Please design the transom that carries a facade wiper's drive and closes the joint between two rows of glass. Datum: mid-length, mid-height, and the drive's shaft line (y = 0, positive indoors).

- Face: 60 mm high. Depth is free to y = 140.
- Pane seals: 24 mm above and below the middle, bearing on y = −56; each has a 3.1 mm neck and a 4.2 mm foot.
- Joint strip: pushes in at mid-height from y = −60 on a 4 mm tongue, 19 mm long, barbed 14 mm in.
- Drive units on top: feet 60 mm wide (y = ±30), the outer ones ending at x = ±465. M6 screws at y = ±22, x = ±391.5, ±432, −308.5 and −220.5, driven from above only.
- End covers: 4.2 mm tapping screws, 5 mm thick with heads. Belts run from x = ±479 outward.

A jam lifts one end unit with 1,170 N at x = 485. It gets rain in front and damp behind. 200 a year.

Seal grooves, strip channel and a stiff box all run the full length, so one extruded section in 6063-T6 does everything. 186 m a year justifies the die. It is sawn, drilled and anodised.

The box is 141 × 60 mm with 2.5 mm walls and a 3 mm front. The front wall and an inner web at y = 30 stand at the edges of the 60 mm feet, so upright walls take the load close to where it lands.

A 2.5 mm wall holds too little M6 thread, and nobody can reach a nut inside. Twelve 9 mm holes, countersunk to 11 mm, take blind rivet nuts.

The seal grooves have 2.6 mm mouths, which squeeze the neck by 0.25 mm a side. The strip's channel is 4.2 mm wide and opens to 5.4 mm behind a sharp catch 14 mm in.

Four screw ports of 3.3 mm take the covers' screws. Each opens to the chamber by a slit, so the die needs no separate core there. At 932 mm long, the ends pass the feet by 1 mm and the covers clear the belts by 8 mm.

The model, in FreeCAD:

```python
"""Beam."""

import math
import FreeCAD as App
import Part
from FreeCAD import Vector

BEAM_L, BEAM_H, WALL = 932, 60, 2.5
BOX_FRONT, BOX_BACK, FRONT_WALL = -33, 108, 3
WEB_Y = 30  # a web under the rear edge of the drive units' feet
EDGE_R = 0.4  # corners of extruded sections
BEAD_Y, BEAD_Z = -35, (25, 28.5)  # drip bead on the front wall
RIB_Z, RIB_KNEE = (18.5, 21.5), -50  # gasket ribs
NOSE_Y, NOSE_Z = -58.5, (17, 19.5)
GROOVE_Y, GROOVE_Z, GROOVE_W, GROOVE_MOUTH = (-52, -54), 24, 5, 2.6  # gasket groove
LEG_Y, LEG_TOP = -56, 28.5
CHANNEL_Y, CHANNEL_OUT, CHANNEL_IN, CHANNEL_MOUTH = -60, 5, 2.7, 2.1  # middle channel, half heights
CATCH_Y, STOP_Y = -46, (-39, -41)
PORT_D, PORT_BOSS, PORT_MOUTH = 3.3, 7.5, 1.7  # screw ports for ST 4.2
PORTS = [(y, z) for y in (34, 88) for z in (-24.5, 24.5)]
RIVET_HOLE, RIVET_SINK = 9, 11  # countersunk M6 rivet nuts
FLAT_T = 10
BOLT_Y = 22
FOOT_BOLTS_X = (391.5, 432)
MOTOR_X = -233
PLATE_GAP = 43
OUTER_X = MOTOR_X - PLATE_GAP - 2 * FLAT_T  # MOTOR_X and OUTER_X: the upright faces of the inner drive unit
ANGLE_BOLT_X = 12.5
SIDES = (-1, 1)


def both_halves(points):
    """An outline and its mirror image below it."""
    return [*points, *[(y, -z) for y, z in reversed(points)]]


def extruded(points):
    """An outline with rounded corners, extruded over the length of the beam."""
    corners = [Vector(-BEAM_L / 2, y, z) for y, z in points]
    rounds = []
    for i, corner in enumerate(corners):
        if abs(corner.y - CATCH_Y) < 0.1:  # the catch stays sharp
            rounds.append((corner, None, corner))
            continue
        back = (corners[i - 1] - corner).normalize()
        ahead = (corners[(i + 1) % len(corners)] - corner).normalize()
        half = back.getAngle(ahead) / 2
        setback = EDGE_R / math.tan(half)
        middle = corner + (back + ahead).normalize() * (EDGE_R / math.sin(half) - EDGE_R)
        rounds.append((corner + back * setback, middle, corner + ahead * setback))
    edges = []
    for i, (start, middle, end) in enumerate(rounds):
        if middle is not None:
            edges.append(Part.Arc(start, middle, end).toShape())
        edges.append(Part.LineSegment(end, rounds[(i + 1) % len(rounds)][0]).toShape())
    return Part.Face(Part.Wire(edges)).extrude(Vector(BEAM_L, 0, 0))


def rod(d, y, z):
    """A cylinder along the beam, its seam towards the middle of the beam."""
    side = math.copysign(1, z)
    return Part.makeCylinder(d / 2, BEAM_L, Vector(side * BEAM_L / 2, y, z), Vector(-side, 0, 0))


def holding_down():
    """Where the drive units are screwed to the beam."""
    rows = [side * x for side in SIDES for x in FOOT_BOLTS_X] + [OUTER_X - ANGLE_BOLT_X, MOTOR_X + ANGLE_BOLT_X]
    return [(x, side * BOLT_Y) for x in sorted(rows) for side in SIDES]


top = BEAM_H / 2
mouth = (GROOVE_Z - GROOVE_MOUTH / 2, GROOVE_Z + GROOVE_MOUTH / 2)
roof = GROOVE_Z + GROOVE_W / 2
bead = [(BOX_FRONT, BEAD_Z[1]), (BEAD_Y, BEAD_Z[1]), (BEAD_Y, BEAD_Z[0]), (BOX_FRONT, BEAD_Z[0])]
leg = [(BOX_FRONT, RIB_Z[1]), (RIB_KNEE, RIB_Z[1]), (RIB_KNEE, LEG_TOP), (LEG_Y, LEG_TOP)]
groove = [(LEG_Y, mouth[1]), (GROOVE_Y[1], mouth[1]), (GROOVE_Y[1], roof), (GROOVE_Y[0], roof),
          (GROOVE_Y[0], roof - GROOVE_W), (GROOVE_Y[1], roof - GROOVE_W), (GROOVE_Y[1], mouth[0]), (LEG_Y, mouth[0])]
nose = [(LEG_Y, NOSE_Z[1]), (NOSE_Y, NOSE_Z[1]), (NOSE_Y, NOSE_Z[0]), (GROOVE_Y[1], NOSE_Z[0]), (RIB_KNEE, RIB_Z[0]), (BOX_FRONT, RIB_Z[0])]
channel = [(BOX_FRONT, CHANNEL_OUT), (CHANNEL_Y, CHANNEL_OUT), (CHANNEL_Y, CHANNEL_MOUTH), (CATCH_Y, CHANNEL_MOUTH), (CATCH_Y, CHANNEL_IN),
           (STOP_Y[1], CHANNEL_IN)]

beam = extruded(both_halves([(BOX_BACK, top), (BOX_FRONT, top), *bead, *leg, *groove, *nose, *channel]))

# hollows in front of the web, behind it and in the middle channel
front = extruded(both_halves([(WEB_Y - WALL / 2, top - WALL), (BOX_FRONT + FRONT_WALL, top - WALL)]))
back = extruded(both_halves([(BOX_BACK - WALL, top - WALL), (WEB_Y + WALL / 2, top - WALL)]))
middle = extruded(both_halves([(BOX_FRONT, CHANNEL_IN), (STOP_Y[0], CHANNEL_IN)]))

bosses = [rod(PORT_BOSS, y, z) for y, z in PORTS]
for y, z in PORTS[:2]:
    # solid between the front ports, the web and the wall
    low = min(z, z + math.copysign(PORT_BOSS / 2, z))
    bosses.append(Part.makeBox(BEAM_L, PORT_BOSS / 2, PORT_BOSS / 2, Vector(-BEAM_L / 2, y - PORT_BOSS / 2, low)))
beam = beam.cut([front, back.cut(bosses), middle])

ports = []
for y, z in PORTS:
    low = min(z, z - math.copysign(PORT_BOSS, z))
    ports.append(rod(PORT_D, y, z))
    ports.append(Part.makeBox(BEAM_L, PORT_MOUTH, PORT_BOSS, Vector(-BEAM_L / 2, y - PORT_MOUTH / 2, low)))
beam = beam.cut(ports)

rivets = []
sink = (RIVET_SINK - RIVET_HOLE) / 2
for x, y in holding_down():
    rivets.append(Part.makeCylinder(RIVET_HOLE / 2, WALL, Vector(x, y, top - WALL)))
    rivets.append(Part.makeCone(RIVET_HOLE / 2, RIVET_SINK / 2, sink, Vector(x, y, top - sink)))
beam = beam.cut(rivets)

result = beam.removeSplitter()
Part.show(result)
```
